A walking parcel character needs an outer body, two a year, as light as possible and for dry indoor use. Over a 0.5 mm paper wrap, which folds round the face's edges and ends 25 mm behind it, it measures 350 mm wide, 352 high and 230 deep. It slides from the front over a finished chassis 347 mm wide that backs its top and sides, and a separate hatch closes the rear.

Depths run from the face, heights from its middle. The screen opening is 270 x 208 mm, centred 12 mm up, and the wrap folds into it. The legs, already fitted, need 260 mm of width through the underside from 52 mm depth rearward. M3 screws enter each side at depth 77, height -36, and at depth 207, heights -36 and +150. Two more enter the top at 49 mm either side of centre, depth 87. A 58 x 38 mm control well sits in the top at depth 94, and a microphone listens through the underside at depth 24.

The chassis already backs the walls, so the shell only has to hold its shape. I use 1 mm card, laser cut as one blank of roughly 0.8 m square. Face, top, underside and both sides fold up at a 1.5 mm inside radius, and four 15 mm tabs on the side walls are glued inside the top and underside. The edges round the face then need no joint.

The leg opening is 286 mm wide, starts 47 mm behind the face and runs out through the rear edge. Without that open end the shell couldn't slide over legs that are already fitted.

The face is cut to 273 x 211 mm. The extra 1.5 mm a side takes the wrap's thickness and its fold, which leaves 270 x 208 mm clear. Screw holes are 4 mm for M3, to allow for the inaccuracy of folded card. The microphone gets a 3 mm hole, from 22.5 to 25.5 mm depth. The wrap, which ends at 25 mm, would cover all but the last 0.5 mm of it and muffle the microphone. So once the wrap is glued on, I have it pierced 3 mm wide through the card's hole, before the microphone goes in.

The part in CadQuery (millimetres):

```python
"""Box shell. x right, y up, z toward the viewer, from the middle of the card's face; the wrap's face, where depths start, lies at z = 0.5."""

import math
import cadquery as cq

BOX_W, BOX_H, BOX_Z = 350, 352, 250  # over the wrap; underside above the floor
BOX_D = 230
BOARD, PAPER = 1, 0.5
FOLD_R, WINDOW_FOLD_R = 1.5, 1  # inside
GLUE_TAB = 15
GLUE_LINE = 0.1
OPENING_W, OPENING_H, OPENING_UP = 270, 208, 12  # in the face; its middle above the face's
LEG_GAP_W, LEG_GAP_R, FLOOR_LIP = 286, 10, 47  # opening for the legs in the underside
HATCH_SCREW_UP = 150
SOUND_HOLE, MIC_BACK = 3, 24  # in the underside, behind the face; the wrap is pierced through it once glued on
LINK_PINS = 140
ANKLE_Z, KNEE_PINS = 32, 20
EAR_T = 2.5
SPLINE_TOP = 15.4
DISC_FLOOR = 2.1
BEARING_W = 7
SPIGOT_UP = 16  # bearings above the hip pins
SPLINE_FLOAT = 0.4
PLATE_T = 6
CLEAR = 4
BOSS_H = 13  # of what takes a screw from below the plate
BLOCK_L = 30
BLOCK_Y = (-38, 92)
ARCH_T = 4
WELL = (58, 38)
PANEL_EAR = 10
TOP_SCREW_X = 49
KNEE_Z = ANKLE_Z + LINK_PINS + KNEE_PINS / 2
HIP_Z = KNEE_Z + KNEE_PINS / 2 + LINK_PINS
BEARING_Z = HIP_Z + SPIGOT_UP
HOUSING_H = 2 * BEARING_W + DISC_FLOOR + SPLINE_FLOAT + SPLINE_TOP - EAR_T
PLATE_Z = BEARING_Z + HOUSING_H
DECK_Z = PLATE_Z + PLATE_T
FACE_Z = BOX_Z + BOX_H / 2
WALL_X, WALL_Z = BOX_W / 2 - PAPER - BOARD, BOX_H / 2 - PAPER - BOARD  # inner faces of the shell
SHELL_LEG = BOX_D - PAPER - BOARD - FOLD_R
SHELL_SCREW_UP = DECK_Z + BOSS_H / 2 - FACE_Z
ARCH_Y = BLOCK_Y[0] + (BLOCK_L + ARCH_T) / 2
TOP_SCREW_Y = ARCH_Y - (ARCH_T + PANEL_EAR) / 2
HATCH_SCREWS = (SHELL_SCREW_UP, HATCH_SCREW_UP)
SIDE_SCREWS = [(BLOCK_Y[0], SHELL_SCREW_UP), *[(BLOCK_Y[1], up) for up in HATCH_SCREWS]]  # distance back from the middle of the box's depth, and height above the face's middle
SIDES = (-1, 1)


def flap(edge, length, thick, radius, leg, spread=0):
    """A square fold and its flap. edge: a plane on the inner face, in the middle of the fold's start; x along it, y outward."""
    outer = radius + thick
    c = math.sqrt(0.5)
    fold = (
        cq.Workplane("YZ")
        .moveTo(0, -thick)
        .threePointArc((outer * c, radius - outer * c), (outer, radius))
        .lineTo(radius, radius)
        .threePointArc((radius * c, radius - radius * c), (0, 0))
        .close()
        .extrude(length / 2, both=True)
    )
    wall = (
        cq.Workplane("XY")
        .box(length + 2 * spread, thick, leg, centered=(True, False, False))
        .translate((0, radius, radius))
    )
    return cq.Workplane(obj=fold.union(wall).val().moved(cq.Location(edge)))


FLAT_X, FLAT_Y = WALL_X - FOLD_R, WALL_Z - FOLD_R  # where the face's folds start
TAB_Y = FLAT_Y - BOARD - GLUE_LINE  # where the glue tabs' folds start
HOLE_W, HOLE_H = OPENING_W + 2 * (PAPER + WINDOW_FOLD_R), OPENING_H + 2 * (PAPER + WINDOW_FOLD_R)

shell = (
    cq.Workplane("XY")
    .rect(2 * FLAT_X, 2 * FLAT_Y)
    .moveTo(0, OPENING_UP)
    .rect(HOLE_W, HOLE_H)
    .extrude(-BOARD)
)

for v in SIDES:  # underside and top
    edge = cq.Plane((0, v * FLAT_Y, -BOARD), (-v, 0, 0), (0, 0, -1))
    shell = shell.union(flap(edge, 2 * FLAT_X, BOARD, FOLD_R, SHELL_LEG, spread=2))

for u in SIDES:  # side walls
    edge = cq.Plane((u * FLAT_X, 0, -BOARD), (0, u, 0), (0, 0, -1))
    shell = shell.union(flap(edge, 2 * TAB_Y, BOARD, FOLD_R, SHELL_LEG))
    for v in SIDES:  # glue tabs of the side walls
        edge = cq.Plane((u * WALL_X, v * TAB_Y, -BOARD - FOLD_R - SHELL_LEG / 2), (0, 0, u * v), (-u, 0, 0))
        shell = shell.union(flap(edge, SHELL_LEG, BOARD, FOLD_R, GLUE_TAB))

leg_gap = (
    cq.Workplane("XZ", origin=(0, -WALL_Z, PAPER - FLOOR_LIP - BOX_D / 2))
    .rect(LEG_GAP_W, BOX_D)
    .extrude(BOARD)
    .edges("|Y")
    .fillet(LEG_GAP_R)
)
sound_hole = (
    cq.Workplane("XZ", origin=(0, -WALL_Z, PAPER - MIC_BACK))
    .circle(SOUND_HOLE / 2)
    .extrude(BOARD)
)
shell = shell.cut(leg_gap).cut(sound_hole)

# the switch's well and the screws into its panel
well = (
    cq.Workplane("XZ", origin=(0, WALL_Z, PAPER - BOX_D / 2 - ARCH_Y))
    .rect(*WELL)
    .extrude(-BOARD)
    .edges("|Y")
    .fillet(2)
)
top_screws = (
    cq.Workplane("XZ", origin=(0, WALL_Z, PAPER - BOX_D / 2 - TOP_SCREW_Y))
    .pushPoints([(side * TOP_SCREW_X, 0) for side in SIDES])
    .circle(CLEAR / 2)
    .extrude(-BOARD)
)
shell = shell.cut(well).cut(top_screws)

# screws into the wall blocks and the hatch's pads
side_screws = (
    cq.Workplane("YZ")
    .pushPoints([(up, PAPER - BOX_D / 2 - y) for y, up in SIDE_SCREWS])
    .circle(CLEAR / 2)
    .extrude(BOX_W, both=True)
)
shell = shell.cut(side_screws)

result = shell
```
